This is the starboard half of the streamlined cover round a small boat's folding keel; a port half meets it on the centre plane. Measured from the fore-and-aft hinge axis at the top, two steel spars run down inside, 260 mm apart and raked 21 degrees aft, with side faces 35 mm from the centre plane, and they carry all the keel's loads. Each hinge reaches up to 64 mm along the axis each way from its middle and 54 mm below it, a 10 mm cable crosses the axis midway between the hinges, a fixed fairing begins 63 mm above the axis, and the curved top of a sonar pod closes the bottom about 835 mm below. The keel folds 90 degrees to port, the cover floods, and sea water passes at up to 14 knots, a pressure of 27 kPa; 6 are needed a year.

The spars take the load, so this skin only has to hold a shape. I press it in phenolic, 7 mm thick, and split it on the centre plane so that it leaves its mould sideways. The section is a symmetrical foil, 120 mm thick at the root and about 103 mm where it meets the pod, which leaves room round the 70 mm spars.

On each spar the skin lands with a rib 10 mm wide and 680 mm long, drafted 1 degree and bonded. The longest free stretch runs from the aft spar to the trailing edge, about 450 mm near the top. Even if the full 27 kPa pressed there, a fixed strip would see about 56 MPa, against the 70 or so at which moulded phenolic breaks in bending; as the cover floods, the skin feels only a part of that pressure.

The top is rounded 60 mm about the hinge axis, so it turns under the fixed fairing with 3 mm to spare. Two openings, 135 mm long and starting 55 mm below the axis, clear the hinges, and an 18 mm slot lets the cable through. The lower edge is cut to the pod's surface.

The part in CadQuery (millimetres):

```python
"""Fin starboard. x runs aft from the boat's bow tip, y to starboard from the centre plane, z up from the pod's underside; the hinge axis lies at z 1185, and the hinges at x 2780 and 3040."""

import math
import cadquery as cq

GLUE = 0.1  # bond line
LENGTH = 5800


def faired(rows, x):
    """The row at x, on curves that pass through the given rows and never overshoot them."""
    rates = [[(v - u) / (b[0] - a[0]) for u, v in zip(a, b)] for a, b in zip(rows, rows[1:])]
    slopes = [rates[0], *([2 * p * q / (p + q) if p * q > 0 else 0 for p, q in zip(a, b)] for a, b in zip(rates, rates[1:])), rates[-1]]
    k = min(max(sum(r[0] <= x for r in rows) - 1, 0), len(rows) - 2)
    h = rows[k + 1][0] - rows[k][0]
    t = (x - rows[k][0]) / h
    return [(1 + 2 * t) * (1 - t) ** 2 * a + t * (1 - t) ** 2 * h * p + t * t * (3 - 2 * t) * b + t * t * (t - 1) * h * q
            for a, b, p, q in zip(rows[k], rows[k + 1], slopes[k], slopes[k + 1])][1:]


def stations(rows, first, last, split):
    """Places to loft through: first, last and the rows between them, each bay divided into steps of split at most."""
    xs = [first, *(r[0] for r in rows if first + 10 < r[0] < last - 10), last]
    return [a + (b - a) * k / n for a, b in zip(xs, xs[1:]) for n in [math.ceil((b - a) / split)] for k in range(n)] + [last]


def both_sides(curves):
    """Starboard curves (lists of Bezier points), their images to port, and the lines that close them."""
    both, closed = [*curves, *([cq.Vector(p.x, -p.y, p.z) for p in c[::-1]] for c in curves[::-1])], []
    for c, following in zip(both, both[1:] + both[:1]):
        closed += [c, [c[-1], following[0]]] if (c[-1] - following[0]).Length > 1e-6 else [c]
    return closed


def symmetric(curves):
    return cq.Wire.assembleEdges([cq.Edge.makeBezier(c) if len(c) > 2 else cq.Edge.makeLine(*c) for c in both_sides(curves)])


FIN = [(215, 2980, 3735, 100), (1245, 2562, 3497, 120)]
POD = [(2970, 5, 195, 205), (2978, 30, 168, 238), (3008, 60, 130, 272), (3085, 104, 84, 306), (3275, 164, 32, 336), (3560, 210, 3, 350), (3850, 220, 0, 350),
       (4200, 198, 16, 332), (4550, 148, 52, 294), (4800, 98, 86, 252), (4875, 72, 104, 234), (4906, 38, 132, 202), (4915, 5, 162, 172)]


def foil(z, nose, tail, thick, wall=0, edge=2.5):
    """A symmetric section with a blunt trailing edge; with a wall, the room inside it."""
    bulge = (thick / 2 - wall) / 0.75
    tail -= max(wall - 1, 0) * (tail - nose) / thick * 0.8
    nose += wall
    return symmetric([[cq.Vector(nose, 0, z), cq.Vector(nose + 0.05 * bulge, bulge, z),
                       cq.Vector(nose + 0.47 * (tail - nose), bulge, z), cq.Vector(tail, edge if not wall else 1.5, z)]])


def pod_station(x, wall):
    half, low, high = faired(POD, x)
    slopes = [math.hypot(1, b - a) for a, b in zip(faired(POD, x), faired(POD, x + 1))]
    half, low, high = half - wall * slopes[0], low + wall * slopes[1], high - wall * slopes[2]
    mid, full = (low + high) / 2, 0.64
    return symmetric([[cq.Vector(x, y, z) for y, z in ((0, end), (full * half, end + 0.04 * (mid - end)), (half, mid + full * (end - mid)), (half, mid))][::way]
                      for end, way in ((low, 1), (high, -1))])


def pod_body(wall=0):
    return cq.Solid.makeLoft([pod_station(x, wall) for x in stations(POD, POD[0][0] + 1.6 * wall, POD[-1][0] - 1.6 * wall, 130)])


KEEL_X = 2910
HINGES = (KEEL_X - 130, KEEL_X + 130)


def rib(at, length, width, deep, lean, sweep=0):
    """A rib or pad with draft, sized at its top, which faces port; it reaches to starboard from there."""
    grow = 2 * deep * math.tan(math.radians(lean))
    along = (math.cos(math.radians(sweep)), 0, math.sin(math.radians(sweep)))
    return (
        cq.Workplane(cq.Plane(origin=at, xDir=along, normal=(0, -1, 0)))
        .workplane(offset=-deep)
        .rect(length + grow, width + grow)
        .workplane(offset=deep)
        .rect(length, width)
        .loft(ruled=True)
    )


SEAM = GLUE / 2  # each half stops so far from the centre plane, to leave room for the bond

HINGE_Z = 1185
FIN_ROUND = 60
CHEEK = 20
KNUCKLE = 60
JAW = KNUCKLE + 1
PIN_LENGTH = JAW + 2 * CHEEK
FOOT = 70
FOOT_DEEP = 125
SPAR = (55, FOOT)
SPAR_SWEEP = 21
SPAR_TOP = HINGE_Z - FOOT_DEEP
SKIN = 7


def spar_x(hinge, z):
    return hinge + (SPAR_TOP - z) * math.tan(math.radians(SPAR_SWEEP))


def fin_body(wall=0):
    """The swept foil, with its top rounded about the hinge."""
    (z0, *low), (z1, *high) = FIN
    row = lambda z: [z, *(a + (b - a) * (z - z0) / (z1 - z0) for a, b in zip(low, high))]
    r = FIN_ROUND - wall
    return (
        cq.Workplane("YZ", origin=(2400, 0, 0))
        .moveTo(r + 4, HINGE_Z - 40)
        .lineTo(r + 4, 0)
        .lineTo(-r - 4, 0)
        .lineTo(-r - 4, HINGE_Z - 40)
        .bezier([(-r - 4, HINGE_Z - 40), (-r, HINGE_Z + 15), (-0.6 * r, HINGE_Z + 0.96 * r), (0, HINGE_Z + r)])
        .bezier([(0, HINGE_Z + r), (0.6 * r, HINGE_Z + 0.96 * r), (r, HINGE_Z + 15), (r + 4, HINGE_Z - 40)])
        .close()
        .extrude(1500)
        .intersect(cq.Workplane(obj=cq.Solid.makeLoft([foil(*row(z), wall) for z in (z0 + wall, z1 + 10)])))
    )


def fin_outside():
    fin = fin_body()
    for x, length, z in ((HINGES[0], PIN_LENGTH + 34, HINGE_Z - 55), (HINGES[1], PIN_LENGTH + 34, HINGE_Z - 55), (KEEL_X, 18, HINGE_Z + 8)):
        fin = fin.cut(rib((x, -2, z + 100), length, 200, 80, 1))
    return fin


def fin_inside():
    """The room in the starboard skin, less a landing rib on each spar."""
    room = fin_body(SKIN)
    for x in HINGES:
        room = room.cut(rib((spar_x(x, 700), SPAR[1] / 2 + GLUE, 700), 10, 680, 50, 1, SPAR_SWEEP))
    return room.union(cq.Workplane(obj=pod_body(-GLUE)))


def make_fin_starboard():
    starboard = cq.Workplane("XY").box(LENGTH + 400, 900 - SEAM, 3200, centered=False).translate((-200, SEAM, -200))
    return fin_outside().cut(fin_inside()).intersect(starboard)


result = make_fin_starboard()
```
